This is the motor's half of a small sliding coupling inside a rover's wheel. Four a year.

Datum: the end face of the fixed motor sleeve, measured away from the motor.
- Gearmotor shaft: 8 mm, ending at 13.5. Its key is 3 mm wide, lies from 1 to 13 and stands 1.2 mm above the shaft.
- Plastic slider: from 2.2 to 6.2, with a 15 mm centre hole. It has two opposite notches 15 mm wide, whose straight flanks run from 13.5 to 19.6 mm off the axis.
- Wheel cap: 46 mm room, floor at 6.4, then a 15 mm pit down to 14.

Peak torque is 10 N m, both ways. The slider must be free to move 0.5 mm each way along its notches. The dog must not touch the sleeve or the cap, nor wander along the shaft. The space is sealed from sand.

The key is the tight spot. 10 N m on a 4 mm radius is 2500 N, on about 9 x 1.2 mm of straight flank, or 230 MPa. That is too near the yield of 6061, so I use 7075. The dog is turned, the lugs milled and the keyway broached.

The hub is 14 mm across, which leaves 0.5 mm all round in the slider's hole and the cap's pit. It is as long as the shaft allows, 12.7 mm, to use the whole key.

A flange 42 mm in diameter and 1.2 thick starts 0.8 mm clear of the sleeve. It carries two lugs 14.9 mm wide, 0.1 less than the notches. They begin 14 mm from the axis, 0.5 beyond the notches' rounded corners, which gives the float. They stop 0.5 mm above the cap's floor.

An M3 set screw opposite the key stops the dog from wandering.

CAD program (CadQuery, mm):

```python
"""Drive dog. z points toward the motor: the sleeve's end face, the brief's datum, is at z = -34, and the brief's distances run from there toward -z."""

import cadquery as cq

WHEEL_W = 75
FACE = WHEEL_W / 2
SLEEVE_END = -34
CAP_T = 4.5
NUB_H = 8
CAP_END = -FACE - CAP_T - NUB_H
KEY_SHAFT, KEY_WIDTH, KEY_DEPTH = 8, 3, 1.4
FLOAT, JAW_W, JAW_PLAY = 0.5, 15, 0.1
SLIDER_D = 42
SLIDER_T = 4
SLIDER_R = 2
SLIDER_PLAY = 0.2
NOTCH_X = 11.5
DOG_HUB, DOG_FACE, DOG_FLANGE_T, DOG_END, DOG_SET_Z = 14, SLEEVE_END - 0.8, 1.2, CAP_END + 2.5, -44.5
DOG_SET_D = 3
DOG_BACK, LUG_X = DOG_FACE - DOG_FLANGE_T, NOTCH_X + SLIDER_R + FLOAT
SLIDER_LOW = DOG_BACK - SLIDER_PLAY - SLIDER_T
CAP_FLOOR = SLIDER_LOW - SLIDER_PLAY
LUG_END = CAP_FLOOR + FLOAT

# (radius, z) of the half section, chamfers included
DOG_OUT = [
    (DOG_HUB / 2 - 0.5, DOG_END),
    (DOG_HUB / 2, DOG_END + 0.5),
    (DOG_HUB / 2, LUG_END),
    (SLIDER_D / 2 - 0.4, LUG_END),
    (SLIDER_D / 2, LUG_END + 0.4),
    (SLIDER_D / 2, DOG_FACE - 0.3),
    (SLIDER_D / 2 - 0.3, DOG_FACE),
]
DOG_IN = [
    (KEY_SHAFT / 2 + 0.4, DOG_FACE),
    (KEY_SHAFT / 2, DOG_FACE - 0.4),
    (KEY_SHAFT / 2, DOG_END + 0.3),
    (KEY_SHAFT / 2 + 0.3, DOG_END),
]

# space around the hub, leaving the two lugs
lugs = (
    cq.Workplane("XY", origin=(0, 0, LUG_END))
    .pushPoints([(-(LUG_X + SLIDER_D) / 2, 0), ((LUG_X + SLIDER_D) / 2, 0)])
    .rect(SLIDER_D - LUG_X, JAW_W - JAW_PLAY)
    .extrude(DOG_BACK - LUG_END)
)
space = (
    cq.Workplane("XY", origin=(0, 0, LUG_END))
    .circle(SLIDER_D)
    .circle(DOG_HUB / 2)
    .extrude(DOG_BACK - LUG_END)
    .cut(lugs)
)

keyway = cq.Workplane("XY", origin=(0, 0, DOG_END)).box(
    KEY_SHAFT / 2 + KEY_DEPTH, KEY_WIDTH, DOG_FACE - DOG_END, centered=(False, True, False)
)

set_hole = (
    cq.Workplane("YZ", origin=(-DOG_HUB / 2, 0, DOG_SET_Z))
    .circle(DOG_SET_D / 2)
    .extrude(DOG_HUB / 2)
)

result = (
    cq.Workplane("XZ")
    .polyline(DOG_OUT + DOG_IN)
    .close()
    .revolve(360, (0, 0), (0, 1))
    .cut(space)
    .cut(keyway)
    .cut(set_hole)
)
```
